Two lobed discs, opposed by 180 degrees, share a 34 mm space inside forty 9.99 mm pins in fixed 10 mm seats on a 229 mm circle; each orbits at a 2.2 mm throw, must move on by one pin per crank turn, and carries 1,568 N m at the rating and 7,840 N m in an emergency stop. Measured from the disc's centre, three 44 mm eccentrics with 8 mm rollers stand at a radius of 66.5 mm, at 0, 120 and 240 degrees, and the rollers need a hard track. Three posts pass through at 60, 180 and 300 degrees, each rounded by 13 mm about points 58.5 mm out on its centreline and 80 mm out, 15.5 mm to either side; a 30 mm pinion passes through the centre, and 4,000 discs are needed a year.

Bores and lobes are both rolling tracks, so the whole disc is 100Cr6, hardened through. It is forged, turned and milled, then ground on its faces and bores, and from those bores on its lobes.

There are 39 lobes, one fewer than the pins. Thickness is (34 − 3 × 0.1) / 2 = 16.85 mm. The three bores are 60 mm: the eccentric plus two rollers. The windows stand 3 mm off the posts, which leaves 0.8 mm beyond the throw. The 54 mm centre hole still clears 49.6 mm while orbiting. The thinnest web, between crank bore and centre hole, is 9.5 mm.

The lobes are turned a quarter pitch from the crank bores. Flipped over, the same disc therefore meshes in the opposed position, and one part serves for both. The flanks are relieved slightly, most at root and tip, so that the load falls on the working flanks.

CAD program (CadQuery, mm):

```python
"""Cycloidal disc."""

import math
import cadquery as cq

CHAMFER = 0.5  # lead-in and edge break
PINS = 40
LOBES = PINS - 1
PIN_CIRCLE_R = 114.5
PIN_SEAT_D = 10  # H5, ground in one holding with the bearing seats
MESH_W = 34  # between the case's bearing shoulders
THROW = 2.2  # shortening factor 0.77
RELIEF_PIN, RELIEF_CIRCLE = 0.039, 0.05  # off the generating pin and its circle: with 9.99 pins, 0.003 of play on the working flanks, 0.02 at root and tip
ROOT_ARC, TIP_ARC = 0.03, 0.05  # of a pitch to each side, over which root and tip are round
LOBE_PHASE = 90  # a quarter pitch, so that the same disc turned over is the opposed one
DISC_GAP = 0.1
DISC_T = (MESH_W - 3 * DISC_GAP) / 2
DISC_CENTRE_D = 54
WINDOW_GAP = 3  # round the posts: the throw and 0.8 more
CRANK_R = 66.5
CRANK_ANGLES = (0, 120, 240)
POST_ANGLES = (60, 180, 300)
SCREW_AT = (80, 15.5)  # along and across a post
DOWEL_R = 58.5
POST_CORNER = 13  # round the screws and the dowel
ECCENTRIC_D = 44
ROLLER_D = 8
DISC_BORE = ECCENTRIC_D + 2 * ROLLER_D


def polar(r, angle):
    return (r * math.cos(math.radians(angle)), r * math.sin(math.radians(angle)))


CRANK_SPOTS = [polar(CRANK_R, a) for a in CRANK_ANGLES]
POST_CORNERS = [(DOWEL_R, 0), (SCREW_AT[0], -SCREW_AT[1]), SCREW_AT]


def lobe_point(u):
    """A point of the disc's flank, a shortened epicycloid offset by the pin; u counts lobes from a root."""
    t = (360 * u - LOBE_PHASE) / LOBES
    wheel = complex(*polar(PIN_CIRCLE_R - RELIEF_CIRCLE, t))
    throw = complex(*polar(THROW, PINS * t + LOBE_PHASE))
    normal = (wheel - PINS * throw) / abs(wheel - PINS * throw)
    p = wheel - throw - (PIN_SEAT_D / 2 - RELIEF_PIN) * normal
    return (p.real, p.imag)


def lobe_steps(first, last, count):
    """Values of u that part the flank into equal lengths."""
    fine = [first + (last - first) * k / 4000 for k in range(4001)]
    run = [0]
    for a, b in zip(fine, fine[1:]):
        run.append(run[-1] + math.dist(lobe_point(a), lobe_point(b)))
    return [fine[sum(s <= run[-1] * k / count for s in run) - 1] for k in range(count)] + [last]


rising = lobe_steps(ROOT_ARC, 0.5 - TIP_ARC, 24)[1:]
falling = lobe_steps(0.5 + TIP_ARC, 1 - ROOT_ARC, 24)[1:]

outline = cq.Workplane("XY").moveTo(*lobe_point(-ROOT_ARC))
for k in range(LOBES):
    outline = (
        outline.threePointArc(lobe_point(k), lobe_point(k + ROOT_ARC))
        .spline([lobe_point(k + u) for u in rising], includeCurrent=True)
        .threePointArc(lobe_point(k + 0.5), lobe_point(k + 0.5 + TIP_ARC))
        .spline([lobe_point(k + u) for u in falling], includeCurrent=True)
    )

# The bores are the only edges this long
disc = (
    outline.close()
    .extrude(DISC_T)
    .faces(">Z")
    .workplane(origin=(0, 0, 0))
    .hole(DISC_CENTRE_D)
    .pushPoints(CRANK_SPOTS)
    .hole(DISC_BORE)
    .edges()
    .filter(lambda e: e.Length() > 3 * DISC_CENTRE_D)
    .chamfer(CHAMFER)
)

# Windows round the three posts
window = (
    cq.Workplane("XY")
    .polyline(POST_CORNERS)
    .close()
    .offset2D(POST_CORNER + WINDOW_GAP, "arc")
    .extrude(DISC_T)
)
for angle in POST_ANGLES:
    disc = disc.cut(window.rotate((0, 0, 0), (0, 0, 1), angle))

result = disc
```
